Two oil reservoirs on a subsea vehicle each have a spring-loaded piston, with oil under it and the sea above. Please design the top closure.

From the cylinder's axis:

- The shell is 280 mm inside and 310 mm outside, and is held down by eight M8 screws on a 330 mm circle, the first at 22.5 degrees.
- The piston's 20 mm rod slides through the middle and needs guiding.
- The spring, 190 mm outside, bears on the underside. Spring and rod together push up with 5.9 kN at most.
- A level sensor with an M12 stud stands on top. Its wire drops to the piston 112 mm off the axis.

Sea water must pass in and out freely as the piston moves. The flange below is 350 mm across. Two a year.

The sea stands on both sides, so this is no pressure lid: it takes the spring, guides the rod and clamps the shell. I turn it from 6061-T6 and hard anodise it against the sea and the sliding rod.

The plate is 350 mm across and 14 mm thick. A 5 mm spigot, 279.8 mm across, centres it in the shell. Spigot and rod hole are cut in one chucking, so the rod runs true to the cylinder. The hole is 20.2 mm, and its guided length is 14 + 5 = 19 mm.

Eight 9 mm holes take the screws, outside the shell. The M12 thread for the sensor goes right through at 112 mm, between the spring at 95 mm radius and the wall at 140. Two 20 mm holes at the same radius let the sea in and out, and the spring can't cover them.

The part in CadQuery (millimetres):

```python
"""Compensator lid."""

import cadquery as cq

CLEARANCE = {4: 4.5, 5: 5.5, 6: 6.6, 8: 9, 10: 11, 12: 13, 16: 17.5, 20: 22}
COMP_BORE = 280
COMP_FLANGE = 350
COMP_BOLTS = 330
COMP_LID = 14
COMP_ROD = 20
COMP_SCREWS = 8
LEVEL_Y = -112

COMP_LID_PROFILE = [
    (COMP_ROD / 2 + 0.1, -5),
    (COMP_BORE / 2 - 1, -5),
    (COMP_BORE / 2 - 0.1, -4),
    (COMP_BORE / 2 - 0.1, 0),
    (COMP_FLANGE / 2, 0),
    (COMP_FLANGE / 2, COMP_LID - 2),
    (COMP_FLANGE / 2 - 2, COMP_LID),
    (COMP_ROD / 2 + 0.1, COMP_LID),
]

result = (
    cq.Workplane("XZ")
    .polyline(COMP_LID_PROFILE)
    .close()
    .revolve(360, (0, 0), (0, 1))
    .faces(">Z")
    .workplane(origin=(0, 0, COMP_LID))
    .polarArray(COMP_BOLTS / 2, 180 / COMP_SCREWS, 360, COMP_SCREWS)
    .hole(CLEARANCE[8])
    .faces(">Z")
    .workplane(origin=(0, 0, COMP_LID))
    .pushPoints([(0, LEVEL_Y)])
    .hole(12)
    .faces(">Z")
    .workplane(origin=(0, 0, COMP_LID))
    .pushPoints([(-LEVEL_Y, 0), (LEVEL_Y, 0)])
    .hole(20)
)
```
